- Stops two guide pins from sliding in a fibre ferrule when a cable is plugged and unplugged.
- Datum: the ferrule's axis and its flat back, 7 wide and 3 high.
- Pins: 0.7 diameter, 2.3 to each side of the axis. Directly behind the ferrule's back each has a neck 0.4 in diameter and 0.35 long, then full diameter again.
- Fibre ribbon: 3.1×0.3, leaves the back on the axis and is already in place, so the keeper can only come from above.
- Room: 4.7 to each side; a cover lies 2.6 above the axis.
- Load: the mating ferrule's friction on the pins, in both directions.
- 0 to 70 °C; one per module, 100,000 a year.

The necks leave 0.35 mm, so the keeper is a flat stamping of 0.3 mm 304 stainless strip. It has three slots open at the bottom and drops over pins and ribbon in one move.

The pin slots are 0.45 mm wide. They pass the 0.4 mm neck and leave 0.125 mm of each side of the 0.7 mm pin caught. The ribbon's slot is 3.4 mm wide. That leaves webs of 0.375 mm between the slots, wider than the strip is thick, so they can be punched.

The plate is 8 mm wide and reaches 2.4 mm above the axis. The cover is then only 0.2 mm away, so the keeper cannot lift off the necks even if its glue lets go. The glue is still needed: unplugging pulls the keeper against the ferrule's back, but plugging in pushes it away, and then only the glue keeps it there.

CAD program (CadQuery, mm):

```python
"""Pin keeper. Flat, about the ferrule's axis, with z = 0 on the ferrule's back. Its three slots go down over the pins' necks and the ribbon."""

import cadquery as cq

SEAM = 7.0
ROOM = 0.15
AXIS = 4.4
PIN_PITCH = 4.6
PIN_NECK = 0.4
PIN_PLAY = 0.05
RIBBON_W = 3.1
KEEPER_T = 0.3
KEEPER_W = 8
KEEPER_BELOW = 1.5
KEEPER_ABOVE = SEAM - AXIS - 0.2
KEEPER_SLOTS = [(0, RIBBON_W + 2 * ROOM, 0.4), *[(x, PIN_NECK + PIN_PLAY, PIN_NECK / 2) for x in (-PIN_PITCH / 2, PIN_PITCH / 2)]]  # middle, width, end

keeper = (
    cq.Workplane("XY", origin=(0, -KEEPER_BELOW, 0))
    .box(KEEPER_W, KEEPER_BELOW + KEEPER_ABOVE, KEEPER_T, centered=(True, False, False))
    .edges("|Z")
    .fillet(0.4)
)
for x, width, top in KEEPER_SLOTS:
    slot = (
        cq.Workplane("XY", origin=(x, top - 2 * KEEPER_BELOW, 0))
        .box(width, 2 * KEEPER_BELOW, KEEPER_T, centered=(True, False, False))
        .edges("|Z")
        .fillet(0.2)
    )
    keeper = keeper.cut(slot)

result = keeper
```
